- Window of a position lamp in the side of a drone's motor pod. It must glow evenly, without bright dots.
- Datum: middle of the opening, on the pod's outer face; depths are inward.
- Pod: two shells, 2 mm thick, that close above and below the lamp. Together they leave an opening 24.2 mm high and 42.6 mm wide at the middle, 42.1 mm at top and bottom.
- Round props inside the shells stand about 4.7 mm deep, behind the lamp.
- Circuit board: 36 x 18 x 1.6 mm, bonded in from behind, with LEDs up to 2 mm high facing out.
- Sun, pesticide mist, hosing, knocks from branches.
- 32,000 a year.

At 32,000 a year the lens should need no screws. The pod's shells can trap it: a 2 mm flange, 44.6 x 27 mm, is larger than the opening by 1 mm at each side and 1.4 mm above and below. It sits between the shell's wall and the props.

I mould it in opal polycarbonate, which spreads the light of separate LEDs if they lie far enough behind it, and stands knocks. The window part is 42 x 24 mm, so it enters the opening with little play. It rises 10 mm from the flange and stands about 7.5 mm proud of the pod, with bevelled edges.

From behind, a pocket of 36.2 x 18.2 mm takes the board. It is 10 mm deep: 1.6 mm for the board, 2 mm for the LEDs and 6.4 mm of air. That leaves a window 2 mm thick, in a lens 12 mm deep. A pocket of 4 mm would hold board and LEDs too, but the LEDs would end only 0.4 mm behind the window, and each would show as a bright dot. For an even glow the window must lie about one LED spacing in front of them, so I ask the board's designer to set the LEDs at most 6 mm apart. Four small ribs in the pocket end 1.6 mm from its mouth and stop the board there. They bear on its long edges, where I ask for a strip of 1.5 mm without parts. Flange, window, pocket and ribs all draw in one direction, so the mould has no slides.

CAD program (FreeCAD, mm):

```python
"""Lamp lens. z = 0 is the back of the flange, 4.5 mm inside the pod's outer face; z runs outward."""

import math
import FreeCAD as App
import Part
from FreeCAD import Vector

WALL = 2
DRAFT = 1
LAMP_W = 42
LAMP_H = 24
LAMP_FLANGE = 2
LAMP_DEEP = 12  # the window lies 6.4 in front of the LEDs, which are at most 6 apart
LAMP_BOARD = (36, 18)
BOARD_T = 1.6
BOARD_STOPS = [(x, y) for x in (-12, 12) for y in (-9, 9)]


def lean(depth, draft=DRAFT):
    return abs(depth) * math.tan(math.radians(draft))


def oblong(w, h, r=0, x=0, y=0, z=0, inset=0):
    """A wire of lines and corner arcs, moved inward by inset."""
    a, b = w / 2 - inset, h / 2 - inset
    signs = [(1, 1), (-1, 1), (-1, -1), (1, -1)]
    if not r:
        points = [Vector(x + i * a, y + j * b, z) for i, j in signs]
        return Part.makePolygon(points + points[:1])
    r = max(r - inset, 0.4)
    path = []
    for k, (i, j) in enumerate(signs):
        centre = Vector(x + i * (a - r), y + j * (b - r), z)
        angles = [math.radians(90 * k + turn) for turn in (0, 45, 90)]
        path.append([centre + Vector(r * math.cos(t), r * math.sin(t), 0) for t in angles])
    edges = []
    for here, following in zip(path, path[1:] + path[:1]):
        edges.append(Part.Arc(*here).toShape())
        edges.append(Part.LineSegment(here[-1], following[0]).toShape())
    return Part.Wire(edges)


def drafted(w, h, r, z0, z1, x=0, y=0, edge=0):
    """An extrusion that narrows from z0 to z1, where its edge is bevelled."""
    back = math.copysign(edge, z1 - z0)
    rows = [(z0, 0), (z1 - back, lean(z1 - back - z0))]
    if edge:
        rows.append((z1, lean(z1 - z0) + edge))
    return Part.makeLoft([oblong(w, h, r, x, y, z, inset) for z, inset in rows], True, True)


def lens_room():
    return drafted(LAMP_BOARD[0] + 0.2, LAMP_BOARD[1] + 0.2, 1, -1, LAMP_DEEP - WALL)


def lens_ribs():
    """From the window down the pocket's long sides; their ends stop the board."""
    return [drafted(1.2, 2, 0, LAMP_DEEP - WALL + 0.5, BOARD_T, x, y) for x, y in BOARD_STOPS]


lens = Part.Face(oblong(LAMP_W + 2.6, LAMP_H + 3, 2)).extrude(Vector(0, 0, LAMP_FLANGE))
lens = lens.fuse(drafted(LAMP_W, LAMP_H, 2, LAMP_FLANGE, LAMP_DEEP, edge=0.8))
lens = lens.cut(lens_room())
lens = lens.multiFuse(lens_ribs()).removeSplitter()

result = lens
Part.show(result)
```
